- Drives two opposed finger racks from a small stepper, 5 mm each way. That is less than a quarter turn.
- Datum: the motor's face, with its shaft pointing down.
- Shaft: 5 mm, 20 mm long, with a flat 0.5 mm deep from 4 mm below the face to its end.
- Racks: round steel bars of 5.96 mm, axes 17 mm below the face and 7.5 mm either side of the shaft. Teeth of module 0.5, 20° pressure angle, pitch lines 5 mm from the shaft's axis, where the tooth spaces are cut 0.05 mm wider than half the pitch.
- Room: a hole of 12 mm diameter round the shaft. The pinion goes in with the motor.
- Torque at stall: 0.1 N m.
- No lubrication service; 400 a year.

The pitch lines, 5 mm out, make a 10 mm pitch circle, and module 0.5 then gives 20 teeth. The tips reach 11 mm across, so the pinion drops through the 12 mm hole on its shaft.

Brass runs well against steel racks with little grease. The blank is turned and reamed in one chucking, so the bore is true to the teeth, and then hobbed.

The pinion is 11 mm long, though the racks need only the lower 6 mm. The teeth run the full length, which lets the hob pass straight through. The upper part serves as a hub. There an M2.5 set screw bears on the shaft's flat, 3 mm above the pinion's middle height and clear of the racks.

A round rack touches the teeth over only about 3.2 mm at the pitch line. If one rack took the whole 20 N of stall force, the tooth root would see 20 / (3.2 × 0.5 × 0.32) = 39 MPa, which brass bears easily. Backlash is 0.1 mm.

The model, in CadQuery:

```python
"""Pinion. z = 0 is its lower end, 20 mm below the motor's face and level with the shaft's end; z points up to the motor."""

import math
import cadquery as cq

lead_in = 0.3
nema14 = dict(size=35, length=28, holes=26, pilot=22, boss=2, shaft=5, m=3, deep=4)
module = 0.5
pinion_teeth = 20
pinion_w = 11
pinion_screw_at = 8.5
backlash = 0.05

pitch_r = module * pinion_teeth / 2
base, tip, root = pitch_r * math.cos(math.radians(20)), pitch_r + module, pitch_r - 1.25 * module
involute = lambda r: math.tan(math.acos(base / r)) - math.acos(base / r)
half = lambda r: (math.pi * module / 2 - backlash) / (2 * pitch_r) + involute(pitch_r) - involute(max(r, base))
polar = lambda r, a: (r * math.cos(a), r * math.sin(a))
step = 2 * math.pi / pinion_teeth

profile = cq.Workplane("XY").moveTo(*polar(root, -half(root)))
for a in (k * step for k in range(pinion_teeth)):
    profile = (
        profile.lineTo(*polar(base, a - half(base)))
        .threePointArc(polar(pitch_r, a - half(pitch_r)), polar(tip, a - half(tip)))
        .threePointArc(polar(tip, a), polar(tip, a + half(tip)))
        .threePointArc(polar(pitch_r, a + half(pitch_r)), polar(base, a + half(base)))
        .lineTo(*polar(root, a + half(root)))
        .threePointArc(polar(root, a + step / 2), polar(root, a + step - half(root)))
    )

pinion = (
    profile.close()
    .extrude(pinion_w)
    .cut(cq.Workplane("XY").circle(nema14["shaft"] / 2).extrude(pinion_w))
    .faces(">Z")
    .edges(cq.selectors.NearestToPointSelector((0, 0, pinion_w)))
    .chamfer(lead_in)
)

# set screw, above the racks
screw = cq.Workplane("YZ", origin=(0, 0, pinion_screw_at)).circle(2.5 / 2).extrude(tip)
pinion = pinion.cut(screw)

result = pinion
```
